- Covers the electronics of a small acrobatic quadcopter, holds its camera and antenna, and takes upside-down crashes.
- Datum: ground, midway between the rotor rows; y to the tail, z up, mm.
- Frame plate's top at z = 6.5, with M2 screws at (±10.7, -55.5).
- Two M2 posts, 3.5 mm across, end at (±6.4, 1.9, 31.5).
- Camera 14 mm wide, M2 thread each side, pivot at (0, -45, 19.8), 9.2 mm lens reaching 15 mm forward. It tilts 15 to 40° upward and must stay put.
- Antenna sleeve 4.75 mm across, through (0, -6, 38), leaning 45° back; 0.8 g.
- Circuit boards up to z = 23, with corners out to (±20.5, -16.3); plugs and a memory card are reached from the side.
- Propeller discs 76.2 mm across at (±55.5, -38.5), z = 19 to 23.
- 3,000 a year; outdoors.

A crash should bend this part, not break it, so I mould it in TPU of 95 Shore A. The 1.8 mm tail ears folded round a 3 mm radius strain only 0.9/3.9 = 23%.

The shell has 2.2 mm walls, 3.2 mm in the roof over the camera. At 27 mm wide it stays 4 mm from the front discs. Both sides are open, so the boards' corners stand out and the plugs and card can be reached.

Inside each cheek a 7 mm boss meets the camera. A 5.4 mm recess outside leaves a 2 mm seat, which the camera's screw squeezes, and that friction holds the tilt. The bosses join the cheeks all round, so there is no slit to start a tear.

The antenna sits in a 4.5 mm bore, drilled after moulding, which stretches over the 4.75 mm sleeve and grips it. The camera's bosses are undercuts: the open shell must spread to strip from the core, which the first shots have to prove.

CAD program (FreeCAD, mm):

```python
"""Canopy."""

import math
import FreeCAD as App
import Part
from FreeCAD import Vector

PLATE_Z, PLATE_T = 3, 3.5
DECK = PLATE_Z + PLATE_T
NOSE_SCREW, TAIL_SCREW = (10.7, -55.5), (6.4, 1.9)
M2_CORED = 2.4
EDGE_R = 0.6
NOSE = [(3.4, -56.9, 1), (4.7, -58.7, EDGE_R), (11.7, -58.7, 1), (13, -55.6, 2), (11.2, -47.3, 4)]
CANOPY_NOSE = [(-58.7, 8.3, 8.35, 22, 8.1, 23.5), (-54.5, 8.3, 8.6, 22.8, 7.4, 27), (-50.3, 9.4, 10.2, 23.5, 6.5, 30.4),
               (-46.2, 10.4, 12, 24.1, 5.6, 33.3), (-41, 10.6, 13.4, 24.6, 5, 35.3)]
CANOPY_NECK = [CANOPY_NOSE[-1], (-36.8, 9.8, 11, 26.3, 4.8, 35.9)]
CANOPY_BACK = [CANOPY_NECK[-1], (-30, 9, 9.9, 28, 4.7, 36.1), (-23, 7.9, 8.3, 30, 4.7, 36.1),
               (-17, 7.3, 7.5, 31.5, 4.7, 36), (-10.7, 6.7, 6.9, 32.3, 5.2, 35.8)]
CANOPY_TAIL = [CANOPY_BACK[-1], (-6, 8, 8.1, 32.7, 4.5, 35.6), (2, 3.9, 4, 32.7, 2.5, 35.2), (7.2, 1.3, 1.4, 32.3, 0.7, 35)]
FLANK_BULGE, ROOF_CROWN = 0.05, 0.06
CANOPY_WALL, BROW_T = 2.2, 3.2  # the roof is thicker over the camera
POST_H = 25
TAIL_Z, TAIL_T, FOOT_T = DECK + POST_H, 1.8, 2
SIDE_OPENING = [(-47.3, DECK - 1), (-47.3, DECK + FOOT_T), (-43, 16.5), (-37.8, 24.4), (-30, 26.9), (-23, 29), (-17, 30.6), (-11.5, TAIL_Z)]
EARS = [(6.5, -11), (9.4, -3.8), (10.8, 2), (8.4, 6)]
LENS_WINDOW = [(6.9, -60), (6.9, -54.5), (6.2, -50.8), (4.7, -46.6)]
CHIN_Z, CHIN_T = 13, 1.6
FIN, FIN_T = [(-32, 35.5), (-18.6, 43.8), (-7.6, 45.8), (-6.4, 44.6), (-9.5, 38), (-9.5, 35.5)], 2.2
FAIRING_Z, FAIRING = 35, [(-27, 0.8), (-17, 2.7), (-9, 4.3), (-4, 3.4), (1, 0.6)]
RIB_W, RIB_H = 1.4, 0.45  # along each cheek's brow and the roof's edge
CHEVRON_Z, CHEVRON = 34.4, [(-34, 2.6, 1.1, 36.5), (-28, 3.8, 2, 36.9), (-19.5, 5.8, 4.1, 37), (-14.3, 6.1, 5.1, 36.8), (-10, 5.4, 4.4, 35.9)]  # the fin's plinth: y, half widths of foot and top, top
CHEEK_BOSS_D, CHEEK_SEAT_X, CHEEK_SINK_D = 7, 9, 5.4
PIVOT_Y = -45
PIVOT_Z = 19.8
CAMERA_W = 14
ANTENNA_AT, ANTENNA_LEAN = (0, -6, 38), 45
ANTENNA_BORE, BORE_FROM, BORE_TO = 4.5, -11, 14  # the soft boss stretches over the sleeve and grips it


def both_sides(half):
    return [*half, *((-p[0], *p[1:]) for p in reversed(half))]


def polygon(points):
    return Part.makePolygon([*points, points[0]])


def rounded(corners):
    """A face through corners (x, y, radius)."""
    points, bends = [Vector(x, y, 0) for x, y, _ in corners], []
    for before, here, after, (*_, r) in zip([points[-1], *points], points, [*points[1:], points[0]], corners):
        back, on = (before - here).normalize(), (after - here).normalize()
        half = back.getAngle(on) / 2
        reach = r / math.tan(half)
        middle = here + (back + on).normalize() * (r / math.sin(half) - r)
        bends.append((here + back * reach, middle, here + on * reach))
    edges = []
    for (start, middle, end), (following, *_) in zip(bends, [*bends[1:], bends[0]]):
        if start != end:
            edges.append(Part.Arc(start, middle, end).toShape())
        edges.append(Part.LineSegment(end, following).toShape())
    return Part.Face(Part.Wire(edges))


NOSE_SCREWS, TAIL_SCREWS = both_sides([NOSE_SCREW]), both_sides([TAIL_SCREW])


def bulged(start, end, sagitta):
    """An arc across y that bulges out of the hull."""
    out = (end - start).cross(Vector(0, -1, 0)).normalize()
    return Part.Arc(start, (start + end) * 0.5 + out * sagitta, end).toShape()


def canopy_section(y, foot, shoulder, shoulder_z, roof, roof_z, wall=0):
    """The hull across y: cheeks, bulged flanks and a crowned roof; with a wall, the room inside."""
    if wall:
        foot, shoulder, shoulder_z, roof = foot - wall, shoulder - wall, shoulder_z - 0.3 * wall, roof - 0.7 * wall
        roof_z = max(roof_z - (BROW_T if y <= CANOPY_NOSE[-1][0] else wall), shoulder_z + 0.1)
    floor = DECK - wall
    flank = FLANK_BULGE * math.hypot(shoulder - roof, roof_z - shoulder_z)
    left, right = Vector(-shoulder, y, shoulder_z), Vector(shoulder, y, shoulder_z)
    roof_left, roof_right = Vector(-roof, y, roof_z), Vector(roof, y, roof_z)
    cheeks = Part.makePolygon([left, Vector(-foot, y, floor), Vector(foot, y, floor), right])
    return Part.Wire([
        *cheeks.Edges,
        bulged(right, roof_right, flank),
        bulged(roof_right, roof_left, ROOF_CROWN * roof),
        bulged(roof_left, left, flank),
    ])


def loft(sections, ruled=False):
    return Part.makeLoft(sections, True, ruled, False, 8)


def cheek_cylinder(side, x, diameter):
    return Part.makeCylinder(diameter / 2, 10, Vector(side * x, PIVOT_Y, PIVOT_Z), Vector(side, 0, 0))


canopy = loft([canopy_section(*row) for row in CANOPY_NOSE])
for run in (CANOPY_NECK, CANOPY_BACK, CANOPY_TAIL):
    canopy = canopy.fuse(loft([canopy_section(*row) for row in run], run is CANOPY_TAIL))

plinth = [polygon([Vector(x, y, h) for x, h in both_sides([(foot, CHEVRON_Z), (top, z)])]) for y, foot, top, z in CHEVRON]
canopy = canopy.fuse(loft(plinth, True))

rib_top = RIB_W / 2 - RIB_W / math.tan(math.radians(80))
for side in (1, -1):
    sections = []
    for y, *_, roof, roof_z in (*CANOPY_NOSE, *CANOPY_BACK[:-1]):
        x, z = side * (roof - RIB_W / 3), roof_z + RIB_H
        sections.append(polygon([
            Vector(x - RIB_W / 2, y, z - RIB_W),
            Vector(x + RIB_W / 2, y, z - RIB_W),
            Vector(x + rib_top, y, z),
            Vector(x - rib_top, y, z),
        ]))
    canopy = canopy.fuse(loft(sections))

outline = [Vector(r, y, FAIRING_Z) for y, r in FAIRING]
curve = Part.BSplineCurve()
curve.interpolate(outline)
closing = Part.makePolygon([outline[-1], Vector(0, FAIRING[-1][0], FAIRING_Z), Vector(0, FAIRING[0][0], FAIRING_Z), outline[0]])
fairing = Part.Face(Part.Wire([curve.toShape(), *closing.Edges]))
canopy = canopy.fuse(fairing.revolve(Vector(0, 0, FAIRING_Z), Vector(0, -1, 0), 180))

# the room inside; the camera's bosses stand in it, joined to the cheeks all round
room = loft([canopy_section(*row, CANOPY_WALL) for row in CANOPY_NOSE])
for run in (CANOPY_NECK, CANOPY_BACK):
    room = room.fuse(loft([canopy_section(*row, CANOPY_WALL) for row in run]))
for side in (1, -1):
    room = room.cut(cheek_cylinder(side, CAMERA_W / 2, CHEEK_BOSS_D))
canopy = canopy.cut(room)

opening = polygon([Vector(-20, y, z) for y, z in [*SIDE_OPENING[::-1], (10, DECK - 1), (10, TAIL_Z)]])
canopy = canopy.cut(Part.Face(opening).extrude(Vector(40, 0, 0)))
window = polygon([Vector(x, y, CHIN_Z) for x, y in both_sides(LENS_WINDOW)])
canopy = canopy.cut(Part.Face(window).extrude(Vector(0, 0, 30)))

# feet and chin follow the plate's nose
feet = rounded(both_sides([*NOSE[:-1], (*NOSE[-1][:2], 0), (LENS_WINDOW[0][0], NOSE[-1][1], 0), (LENS_WINDOW[0][0], NOSE[0][1] + CHIN_T, 0)]))
canopy = canopy.fuse(feet.translated(Vector(0, 0, DECK)).extrude(Vector(0, 0, FOOT_T)))
chin = rounded(both_sides([*NOSE[:2], (LENS_WINDOW[0][0] + 0.5, NOSE[1][1], 0), (LENS_WINDOW[0][0] + 0.5, NOSE[0][1] + CHIN_T, 0)]))
canopy = canopy.fuse(chin.translated(Vector(0, 0, DECK)).extrude(Vector(0, 0, CHIN_Z - DECK)))
ears = rounded(both_sides([(x, y, 1 if y > 0 else 0) for x, y in EARS]))
canopy = canopy.fuse(ears.translated(Vector(0, 0, TAIL_Z)).extrude(Vector(0, 0, TAIL_T)))

fin = rounded([(y, z, 0.8 if z > 40 else 0) for y, z in FIN])
fin.Placement = App.Placement(Vector(-FIN_T / 2, 0, 0), App.Rotation(Vector(1, 1, 1), 120))  # x along y, y along z
canopy = canopy.fuse(fin.extrude(Vector(FIN_T, 0, 0)))
canopy = canopy.removeSplitter()

for side in (1, -1):
    canopy = canopy.cut(cheek_cylinder(side, CAMERA_W / 2, M2_CORED))
    canopy = canopy.cut(cheek_cylinder(side, CHEEK_SEAT_X, CHEEK_SINK_D))

ANTENNA = App.Placement(Vector(*ANTENNA_AT), App.Rotation(Vector(1, 0, 0), -ANTENNA_LEAN))
bore = Part.makeCylinder(ANTENNA_BORE / 2, BORE_TO - BORE_FROM)
bore.Placement = ANTENNA * App.Placement(Vector(0, 0, BORE_FROM), App.Rotation(Vector(0, 0, 1), 90))
canopy = canopy.cut(bore)

for x, y, z in [*((x, y, DECK) for x, y in NOSE_SCREWS), *((x, y, TAIL_Z) for x, y in TAIL_SCREWS)]:
    canopy = canopy.cut(Part.makeCylinder(M2_CORED / 2, FOOT_T, Vector(x, y, z)))

result = canopy.removeSplitter()
Part.show(result)
```
